This is the rear part of a magnet piston in a 16 mm bore. It carries the piston seal and one guide ring, and joins the steel core to the steel sleeve without leading flux between them. Zero is the core's rear shoulder; sizes run rearward.

- Core: 8.6 mm across, with a 4.95 mm boss to 1.8 mm, an M2.5 thread and an O-ring of 5 x 0.8 mm round the boss.
- Sleeve: 13.1 mm bore, ending at 0.8 mm.
- Seal: wants a groove 12 mm across and 1.6 mm wide. Guide ring: 14.3 mm inside, 15.9 mm outside, 1.5 mm wide, to sit behind the seal.
- Parked: a soft stop, 5 to 7.8 mm in diameter, meets the piston at 4 mm. Round it a steel ring, 7.8 to 9.8 mm, reaches forward to 3.4 mm. Behind, from 4.5 mm, is a 12 mm nose; at 6.5 mm a plug fills the bore. The stop's 5 mm hole runs on into the nose and plug as a blind pocket, to 7.2 mm, for a screw's head.

Thrust 181 N either way; greased; 3,000 a year.

Steel would close the magnetic circuit behind the magnet, so the holder is aluminium 6061-T6. It is turned, with pilot, socket and both grooves in one chucking so that seal and guide ring run true; the rear hollows are milled.

A 13.05 mm pilot centres the sleeve. A 5 mm socket, 2 mm deep, takes the boss, and a counterbore 0.6 mm high squeezes the O-ring by a quarter. An M2.5 screw through the middle clamps the holder to the core.

The seal groove starts at 1.5 mm. The guide ring follows at 3.8 mm, on a skirt that reaches to 6 mm. The skirt is 12.7 mm inside, so it passes over the 12 mm nose and adds guide length without moving the stop.

The 7.2 mm hub ends at 4 mm and meets the soft stop. A recess round it, out to 10.4 mm and with its floor at 2.9 mm, stays 0.5 mm clear of the steel ring. The outside is 15.6 mm, within the guide ring.

CAD program (FreeCAD, mm):

```python
"""Seal holder."""

import FreeCAD as App
import Part
from FreeCAD import Vector

BORE = 16
THIN_EDGE = 0.15  # broken edge on thin walls and at the seam
SLIP = 0.05  # play of a pilot, off the shaft
BOND = 0.1  # room for adhesive, on the diameter
BOSS_D = 5
MAGNET_D = 13
NOSE_D = 14.3
PILOT_H = 0.8
WEAR_GROOVE_W = 1.6
WEAR_LAND = 0.6
SEAL_GROOVE_D, SEAL_GROOVE_W, SEAL_LAND = 12, 1.6, 0.7
HOLDER_D, SKIRT_BORE = 15.6, 12.7
HUB_D, HUB_L, DISH_D, DISH_DEPTH = 7.2, 4, 10.4, 1.1
CORE_GLAND_D = 7.2
CORE_GLAND_H = 0.6
SOCKET_DEPTH, HOLDER_HOLE = 2, 2.7
SLEEVE_BORE = MAGNET_D + BOND
SEAL_GROOVE_Z = PILOT_H + SEAL_LAND
REAR_WEAR_Z = SEAL_GROOVE_Z + SEAL_GROOVE_W + SEAL_LAND
HOLDER_L = REAR_WEAR_Z + WEAR_GROOVE_W + WEAR_LAND


def turned(*points):
    """A round piece, from (diameter, z) corners."""
    corners = [Vector(d / 2, 0, z) for d, z in points]
    section = Part.Face(Part.makePolygon(corners + corners[:1]))
    return section.revolve(Vector(0, 0, 0), Vector(0, 0, -1), 360)


def band(inner, outer, z, width):
    """A plain ring or groove."""
    return turned((inner, z), (outer, z), (outer, z + width), (inner, z + width))


def rim(part, d, z):
    """The round edge of that diameter at that height."""
    return [e for e in part.Edges if isinstance(e.Curve, Part.Circle)
            and abs(2 * e.Curve.Radius - d) < 1e-4 and abs(e.Curve.Center.z - z) < 1e-4]


pilot = SLEEVE_BORE - SLIP
holder = turned((CORE_GLAND_D, 0), (pilot, 0), (pilot, PILOT_H), (HOLDER_D, PILOT_H), (HOLDER_D, HOLDER_L), (HOLDER_HOLE, HOLDER_L),
                (HOLDER_HOLE, SOCKET_DEPTH), (BOSS_D, SOCKET_DEPTH), (BOSS_D, CORE_GLAND_H), (CORE_GLAND_D, CORE_GLAND_H))
holder = holder.cut(band(SEAL_GROOVE_D, BORE, SEAL_GROOVE_Z, SEAL_GROOVE_W))
# The skirt carries the guide ring and passes over the 12 mm nose
holder = holder.cut(band(NOSE_D, BORE, REAR_WEAR_Z, WEAR_GROOVE_W))
holder = holder.cut(Part.makeCylinder(SKIRT_BORE / 2, HOLDER_L - HUB_L, Vector(0, 0, HUB_L)))
# Recess for the steel ring round the soft stop
holder = holder.cut(band(HUB_D, DISH_D, HUB_L - DISH_DEPTH, DISH_DEPTH))
holder = holder.removeSplitter()
holder = holder.makeChamfer(THIN_EDGE, rim(holder, pilot, 0) + rim(holder, HOLDER_D, PILOT_H)
                            + rim(holder, HOLDER_D, HOLDER_L) + rim(holder, BOSS_D, CORE_GLAND_H))

result = holder
Part.show(result)
```
